- The fixed foot of a robot arm: it holds the carrier of the first joint's reducer and lets the cables in. 1,000 a year.
- Datum: the first joint's axis, at the sole; x forward, z up.
- Below: four M16 screws on a 320 mm square, put in from above.
- Reducer carrier: bears at z = 233 on a 180 mm pilot 4 mm long, with ten M12 on a 144 mm circle, screwed from below, and a 10 mm pin at 72 mm radius. The reducer's fixed-size nose, 200 mm across, turns down to z = 239; its 250 mm flange turns above z = 262.
- A cable pipe with an 82 mm flange hangs 5 mm below the carrier face.
- Rear: a connector plate at x = −218, held by six M5 at y = ±93 and z = 26, 109 and 192. Its fittings need an opening of about 165 × 150 mm.
- Inside: a 160 mm post that the cables are tied to hangs from an M6 at (−100, −16), z = 206. An earth wire needs an M5 with a bare spot face beside it, at (−95, −60).
- A calibration fixture needs two 10 mm dowel holes at (160, ±110) and an M12 on top at (140, 0).
- Tilting moment 2,450 N m, doubled in an emergency stop.

The base stands still, so weight costs little, and grey iron gives a stiff, damped foot in one piece. It is sand cast round one core and milled from three sides.

A barrel 328 mm across at its foot, with a wall of about 13 mm, rises from a 360 mm square plate 22 mm thick. Even if I count the rear opening as cut right out of the barrel and ignore the box round it, 4,900 N m gives about 10 MPa.

The deck under the carrier is 27 mm thick. Spot faces 2 mm deep leave 25 mm under the M12 heads, so 45 mm screws get 20 mm of thread. The barrel ends at z = 250, 12 mm below the turning flange, and a 204 mm recess clears the reducer's nose.

A box at the rear carries the connector plate on a flat rim round a 168 × 156 mm window. The walls have draft. The sole has 4 mm of machining stock. The rear face has 6 mm at the foot, but its draft leaves only about 2 mm at the top of the rim, which is thin for sand-cast iron. Before the pattern is made, its rear face must move back by 1 mm, for 3 mm there. The dowel holes get spot faces, so the fixture stands on machined metal.

The model, in FreeCAD:

```python
"""Base."""

import math
import FreeCAD as App
import Part
from FreeCAD import Vector

DRAFT = 1.5
STOCK, GATE_STOCK = 3, 6  # machining stock on castings, and on the face that carries the gate
LEAD_IN = 0.5
OVERRUN = 8  # of a face mill past the face that it cuts
CAP_HEAD = {3: (5.5, 2.5), 4: (7, 3), 5: (8.5, 4), 6: (10, 5), 8: (13, 6), 10: (16, 8), 12: (18, 10), 16: (24, 14)}  # ISO 4762: head, key
PITCH = {3: 0.5, 4: 0.7, 5: 0.8, 6: 1, 8: 1.25, 10: 1.5, 12: 1.75, 16: 2}
CLEARANCE = {3: 3.4, 4: 4.5, 5: 5.5, 6: 6.6, 8: 9, 10: 11, 12: 13.5, 16: 17.5}
CARRIER_DOWEL = (10, 30)
SPOT_FACE = 21.5
SPOT_DEPTH = 2
ZERO_MARK = (4, 3)  # a dimple on each side of a joint; the two line up at its zero


def polar(radius, angle):
    return radius * math.cos(math.radians(angle)), radius * math.sin(math.radians(angle))


def bolt_circle(diameter, count):
    return [polar(diameter / 2, 360 * k / count) for k in range(count)]


def corners(x, y):
    return [(i * x, j * y) for i, j in ((1, -1), (1, 1), (-1, 1), (-1, -1))]


def grown(box, by):
    """A rounded box is (x0, x1, y0, y1, r)."""
    x0, x1, y0, y1, r = box
    return x0 - by, x1 + by, y0 - by, y1 + by, r + by


def flipped(spots):
    """Spots of a face, as the face opposite sees them."""
    return [(x, -y) for x, y in reversed(spots)]


def top(z, x=0, y=0):
    return App.Placement(Vector(x, y, z), App.Rotation())


def bottom(z, x=0, y=0):
    return App.Placement(Vector(x, y, z), App.Rotation(Vector(1, 0, 0), 180))


def right(y, x=0, z=0):
    """A face that looks to -y; its own x and y are the link's x and z."""
    return App.Placement(Vector(x, y, z), App.Rotation(Vector(1, 0, 0), 90))


def front(x, y=0, z=0):
    """A face that looks to +x; its own x and y are the link's y and z."""
    return App.Placement(Vector(x, y, z), App.Rotation(Vector(1, 1, 1), 120))


def rear(x, y=0, z=0):
    return front(x, y, z) * bottom(0)


def placed(face, shape):
    return shape.transformed(face.toMatrix())


J1_PILOT, J1_CARRIER = 200, 180
J1_OUT_SPOTS, J1_DOWEL = bolt_circle(144, 10), polar(72, 90)
CARRIER_FACE = 57
CARRIER_PILOT = 4
PIPE_FLANGE = 82
BASE_SIDE, BASE_PLATE, BASE_SPOTS = 360, 22, corners(160, 160)
BASE_RADIUS, BASE_HEIGHT, BASE_WALL, BASE_DECK_Z = 164, 250, 13, 206
BOX_REAR, BOX_HALF, BOX_HEIGHT = -218, 108, 212
BASE_WINDOW = (-84, 84, 32, 188, 12)
CONNECTOR_PLATE_SPOTS = [(y, z) for y in (-93, 93) for z in (26, 109, 192)]
BASE_POST_AT, BASE_EARTH_AT = (-100, 16), (-95, 60)
MASTERING_SPOTS = [(160, -110), (160, 110)]
TABLE_Z = 290


def outline(box, z=0):
    """The wire round a rounded box, anticlockwise."""
    x0, x1, y0, y1, r = box
    centres = [(x1 - r, y0 + r), (x1 - r, y1 - r), (x0 + r, y1 - r), (x0 + r, y0 + r)]
    arcs = []
    for k, (x, y) in enumerate(centres):
        turns = [polar(r, 90 * (k - 1) + a) for a in (0, 45, 90)]
        arcs.append([Vector(x + dx, y + dy, z) for dx, dy in turns])
    edges = []
    for k, arc in enumerate(arcs):
        edges.append(Part.Arc(*arc).toShape())
        edges.append(Part.LineSegment(arc[2], arcs[(k + 1) % 4][0]).toShape())
    return Part.Wire(edges)


def pad(box, height, edge, draft=DRAFT):
    """A rounded box drawn up from z = 0, with draft and a rounded far edge."""
    shrink = height * math.tan(math.radians(draft))
    solid = Part.makeLoft([outline(box), outline(grown(box, -shrink), height)], True, True)
    return solid.makeFillet(edge, [e for e in solid.Edges if e.BoundBox.ZMin > height - 0.1])


def prism(box, height):
    return Part.Face(outline(box)).extrude(Vector(0, 0, height))


def spun(profile):
    """A solid of revolution about z through (radius, z) or (radius, z, fillet)."""
    points = [Vector(p[0], 0, p[1]) for p in profile]
    count = len(points)
    bends = []
    for k, p in enumerate(points):
        if len(profile[k]) == 2:
            bends.append([p])
            continue
        size = profile[k][2]
        a = (points[k - 1] - p).normalize()
        b = (points[(k + 1) % count] - p).normalize()
        half = a.getAngle(b) / 2
        inward = (a + b).normalize()
        reach = size / math.tan(half)
        bends.append([p + a * reach, p + inward * (size / math.sin(half) - size), p + b * reach])
    edges = []
    for k, bend in enumerate(bends):
        if len(bend) == 3:
            edges.append(Part.Arc(*bend).toShape())
        edges.append(Part.LineSegment(bend[-1], bends[(k + 1) % count][0]).toShape())
    return Part.Face(Part.Wire(edges)).revolve(Vector(0, 0, 0), Vector(0, 0, 1), 360)


def facing(face, box, stock=STOCK):
    return [placed(face, prism(grown(box, OVERRUN), stock + 1))]


def seat(face, d, depth, fit=True):
    r = d / 2
    mouth = [(r, -LEAD_IN), (r + LEAD_IN + 1, 1)] if fit else [(r, 1)]
    return [placed(face, spun([(0, 1), (0, -depth), (r, -depth), *mouth]))]


def holes(face, spots, d, depth, thread=0, thread_depth=0, sink=0, sink_depth=0):
    steps = [(sink, sink_depth), (thread, thread_depth), (d, depth)]
    profile, z = [(0, 1)], 1
    for size, deep in (step for step in steps if step[0]):
        profile += [(size / 2, z), (size / 2, -deep)]
        z = -deep
    shape = spun(profile + [(0, z - d / 2 * math.tan(math.radians(20)))])
    return [placed(face * top(0, *spot), shape) for spot in spots]


def tapped(face, spots, size, depth, sink=0, sink_depth=0):
    drill = round(math.ceil((size - PITCH[size]) * 10 - 0.25) / 10, 1)
    return holes(face, spots, drill, round(depth + 3 * PITCH[size], 1), size, depth, sink, sink_depth)


def drilled(face, spots, size, depth, sink_depth):
    return holes(face, spots, CLEARANCE[size], depth + 1, sink=CAP_HEAD[size][0] + 1.5, sink_depth=sink_depth)


def zero_mark(face):
    return holes(face, [(0, 0)], *ZERO_MARK)


def carrier_seat(face, depth):
    """A recess of that depth round the reducer's nose, and the pilot and dowel of its carrier; face is where the carrier bears."""
    return [*seat(face * top(depth), J1_PILOT + 4, depth - CARRIER_PILOT, False),
            *seat(face * top(CARRIER_PILOT), J1_CARRIER, CARRIER_PILOT),
            *holes(face, flipped([J1_DOWEL]), CARRIER_DOWEL[0], CARRIER_DOWEL[1] / 2 + 2)]


def carrier_recess(depth):
    """The same as cast."""
    r = J1_PILOT / 2
    floor = r - (depth + 1 - STOCK) * math.tan(math.radians(2))
    return spun([(0, STOCK), (floor, STOCK, 3), (r, depth + 1), (0, depth + 1)])


def earth_point(face, spot):
    """M5 in a spot face that stays bare."""
    return tapped(face, [spot], 5, 14, SPOT_FACE, SPOT_DEPTH)


BASE_CARRIER = top(TABLE_Z - CARRIER_FACE)
BASE_RECESS = BASE_HEIGHT - TABLE_Z + CARRIER_FACE
BASE_MARK_AT = (140, 0)
BASE_SOLE = facing(bottom(0), (BOX_REAR - 10, BASE_SIDE / 2, -BASE_SIDE / 2, BASE_SIDE / 2, 32), GATE_STOCK)
BASE_DECK_CUTS = [*drilled(bottom(BASE_DECK_Z), J1_OUT_SPOTS, 12, 32, 2),
                  *tapped(bottom(BASE_DECK_Z), [BASE_POST_AT], 6, 12),
                  *earth_point(bottom(BASE_DECK_Z), BASE_EARTH_AT)]
BASE_TOP_CUTS = [*carrier_seat(BASE_CARRIER, BASE_RECESS),
                 *seat(BASE_CARRIER, PIPE_FLANGE + 6, 28, False),
                 *tapped(top(BASE_HEIGHT), [BASE_MARK_AT], 12, 20)]
BASE_MASTERING = holes(top(BASE_PLATE), MASTERING_SPOTS, CARRIER_DOWEL[0], 14, sink=SPOT_FACE, sink_depth=SPOT_DEPTH)
BASE_JIG_CUTS = zero_mark(right(5.5 - BASE_RADIUS, 0, BASE_HEIGHT - 16))
BASE_FEET = holes(top(BASE_PLATE), BASE_SPOTS, CLEARANCE[16], BASE_PLATE + 1, sink=32, sink_depth=2)
BASE_REAR_CUTS = [*facing(rear(BOX_REAR), (-BOX_HALF - 4, BOX_HALF + 4, -BOX_HEIGHT - 4, 4, 32), GATE_STOCK),
                  *tapped(rear(BOX_REAR), flipped(CONNECTOR_PLATE_SPOTS), 5, 11)]


def base_skin():
    r, half = BASE_RADIUS, BASE_SIDE / 2
    skin = placed(top(-4), pad((-half, half, -half, half, 20), BASE_PLATE + 4, 2))
    skin = skin.fuse(spun([(0, 10), (r + 12, 10), (r + 12, BASE_PLATE - 1), (r, BASE_PLATE + 4, 10), (r - 6, BASE_HEIGHT, 8), (0, BASE_HEIGHT)]))
    skin = skin.fuse(placed(top(-4), pad((BOX_REAR - GATE_STOCK, -60, -BOX_HALF - 3, BOX_HALF + 3, 10), BOX_HEIGHT + 4, 5, 1.1)))  # connector box
    skin = skin.fuse(placed(top(10), pad((-58, 58, -r - 7, r + 7, 12), 110, 6)))  # name pads
    return skin.removeSplitter().cut(placed(BASE_CARRIER, carrier_recess(BASE_RECESS)))


def base_room():
    r = BASE_RADIUS - BASE_WALL
    room = spun([(0, -4), (r, -4), (r - 5, BASE_DECK_Z, 20), (0, BASE_DECK_Z)])
    room = room.fuse(placed(front(BOX_REAR - 20), prism(BASE_WINDOW, 150)))
    room = room.fuse(placed(front(BOX_REAR + 16), prism((-94, 94, 20, BOX_HEIGHT - 14, 16), 100)))
    return room.removeSplitter()


base = base_skin().cut(base_room())
for tool in [*BASE_SOLE, *BASE_DECK_CUTS, *BASE_TOP_CUTS, *BASE_MASTERING, *BASE_FEET, *BASE_REAR_CUTS, *BASE_JIG_CUTS]:
    base = base.cut(tool)

result = base.removeSplitter()
Part.show(result)
```
